We need the upper cover for the beam of a pipetting robot. Mains parts lie behind the beam, so the cover must be earthed through its fixings. Dimensions in mm: x from mid-width, y from mid-depth towards the back, z from the bench.

- Side walls: 614 apart.
- Beam's top edge: z 473.5, with M3 threads at x −301, 150 and 301, y 157.5.
- Front spacers: M3 ends facing forward at y 111.5, x ±302, z 422.
- Next cover below: ends at z 416, front face at y 110.
- Rear cover: outer face at y 225, ends at z 473.5.
- A carriage rib, 9 high and centred at z 422, sticks out through the front and sweeps from x −247 to 201.
- A rubber grommet for a 20 mm hole in 1.5 mm sheet carries cables up at x 281, y 179.

The outside is wiped with ethanol. Quantity: 150 a year.

Top and front meet along one edge, so one sheet with a single bend covers both. I use 1.5 mm 5052 aluminium, the thickness that the grommet asks for, laser-cut and bent at a radius of 1.5 mm.

The sheet is 613.6 mm wide, which leaves 0.2 mm at each wall. The top is 115 mm deep and reaches the rear cover's outer face. The front flange comes down to z = 416.3, 0.3 mm above the next cover.

The rib needs a way through, so the flange is cut back to z = 428 from x = −249 to 210. That clears it by 1.5 mm in height and at least 2 mm at the ends of its sweep. Since the cut is open below, the cover lifts off without disturbing the carriage. The two tongues left beside it take the spacers' screws.

White powder coat resists ethanol but insulates. Serrated washers under the three top screws bite through it and earth the sheet.

The model, in build123d:

```python
"""Top cover."""

from collections import namedtuple
from build123d import *

UP = (0, 0, 1)
RIGHT = (1, 0, 0)
FRONT = (0, -1, 0)
BACK = (0, 1, 0)
BOTH, CUT = (-1, 1), Mode.SUBTRACT
CLEARANCE = {3: 3.4, 4: 4.5, 5: 5.5, 6: 6.6}
CAP_HEAD = {3: 5.5, 4: 7, 5: 8.5, 6: 10}
SHEET = 1.5  # covers; bent at a radius of one thickness
HALF_W = 307
HALF_D = 225
COVER_Y = 110
BEAM_Z = (311, 475)
BEAM_Y, MIDDLE_T = (151.5, 163.5), 3
SLOT_X, SLOT_Z, SLOT_H = (-249, 210), (338, 422), 12
GROMMET_AT = (281, 179, BEAM_Z[1])
Screws = namedtuple("Screws", "kind d length places")


def on(point, way=UP, along=None):
    """A place at the point, with its z axis toward way and its x axis toward along."""
    return Location(Plane(point, x_dir=along or (BACK if way[0] else RIGHT), z_dir=way))


def screws(kind, d, length, way, points):
    """A set of screws or dowels: where their heads seat, and the side that they go in from."""
    return Screws(kind, d, length, [on(p, way) for p in points])


def topping(posts, t=SHEET, kind="Button screw", length=6):
    """The screws that hold a sheet on a set of standoffs."""
    return Screws(kind, 3, length, [p * Pos(Z=posts.length + t) for p in posts.places])


STRIP_POSTS = [screws("Standoff", 3, 40, FRONT, [(s * (HALF_W - 5), COVER_Y + t + 40, z) for s in BOTH for z in zs])
               for t, zs in ((SHEET, [338]), (MIDDLE_T, [350, 408]), (SHEET, [422]))]
TOP_SCREWS = screws("Button screw", 3, 6, UP, [(x, sum(BEAM_Y) / 2, BEAM_Z[1]) for x in (-301, 150, 301)])


def block(xs, ys, zs, mode=Mode.ADD, r=0, axis=Axis.Z):
    """A box between limits (one number: that far to both sides), its edges along the axis rounded to r."""
    limits = [sorted(v) if isinstance(v, (tuple, list)) else (-v, v) for v in (xs, ys, zs)]
    box = Solid.make_box(*[b - a for a, b in limits], Plane([a for a, _ in limits], RIGHT, UP))
    add(box.fillet(r, box.edges().filter_by(axis)) if r else box, mode=mode)


def rod(d, zs, places=(Pos(),), mode=Mode.ADD):
    """A cylinder between two heights at each place."""
    with Locations(*places), Locations((0, 0, sum(zs) / 2)):
        Cylinder(d / 2, abs(zs[1] - zs[0]), mode=mode)


def bore(d, zs, places=(Pos(),)):
    rod(d, zs, places, CUT)


def clear_for(*groups, sunk=0):
    """Clearance holes with their countersinks or counterbores, for heads that seat so deep."""
    for g in groups:
        bore(CLEARANCE[g.d], (-g.length, 0), g.places)
        if g.kind == "Sunk screw":
            with Locations(*g.places), Locations((0, 0, sunk)):
                Cone(0, 1.12 * g.d + sunk, 1.12 * g.d + sunk, align=(Align.CENTER, Align.CENTER, Align.MAX), mode=CUT)
        elif sunk:
            bore(CAP_HEAD[g.d] + 0.5, (0, sunk), g.places)


def folded(xs, ys, zs, base, flanges, t=SHEET):
    """A sheet on the base side of a box, with flanges folded onto other sides: {side: length}."""
    limits, k = [sorted(v) if isinstance(v, (tuple, list)) else [-v, v] for v in (xs, ys, zs)], [abs(c) for c in base].index(1)

    def inset(sides, by):
        return [[lo + by * any(s[i] < 0 for s in sides), hi - by * any(s[i] > 0 for s in sides)] for i, (lo, hi) in enumerate(limits)]

    def slab(box, side, start, end):
        i = [abs(c) for c in side].index(1)
        return [sorted(limits[i][side[i] > 0] - side[i] * v for v in (start, end)) if j == i else box[j] for j in range(3)]

    block(*slab(inset(flanges, 2 * t), base, 0, t))
    for side, length in flanges.items():
        block(*slab(slab(inset(flanges, t + 0.2), side, 0, t), base, 2 * t, length or limits[k][1] - limits[k][0]))
        bend, along = slab(slab(inset(flanges, 2 * t), side, 2 * t, 2 * t), base, 2 * t, 2 * t), Vector(base).cross(Vector(side))
        start, width = Vector(*[v[c < 0] for v, c in zip(bend, along)]), max(b - a for a, b in bend)
        outer, inner = [Solid.make_cylinder(r, width, Plane(start, base, along), 90) for r in (2 * t, t)]
        add(outer - inner)


with BuildPart() as cover:
    folded(HALF_W - 0.2, (COVER_Y, HALF_D), (SLOT_Z[1] - SLOT_H / 2 + 0.3, BEAM_Z[1]), UP, {FRONT: 0})
    block(SLOT_X, (COVER_Y, COVER_Y + SHEET), (SLOT_Z[0], SLOT_Z[1] + SLOT_H / 2), CUT)
    bore(20, (-SHEET, 0), [GROMMET_AT])
    clear_for(topping(STRIP_POSTS[2]), TOP_SCREWS)

result = cover.part
```
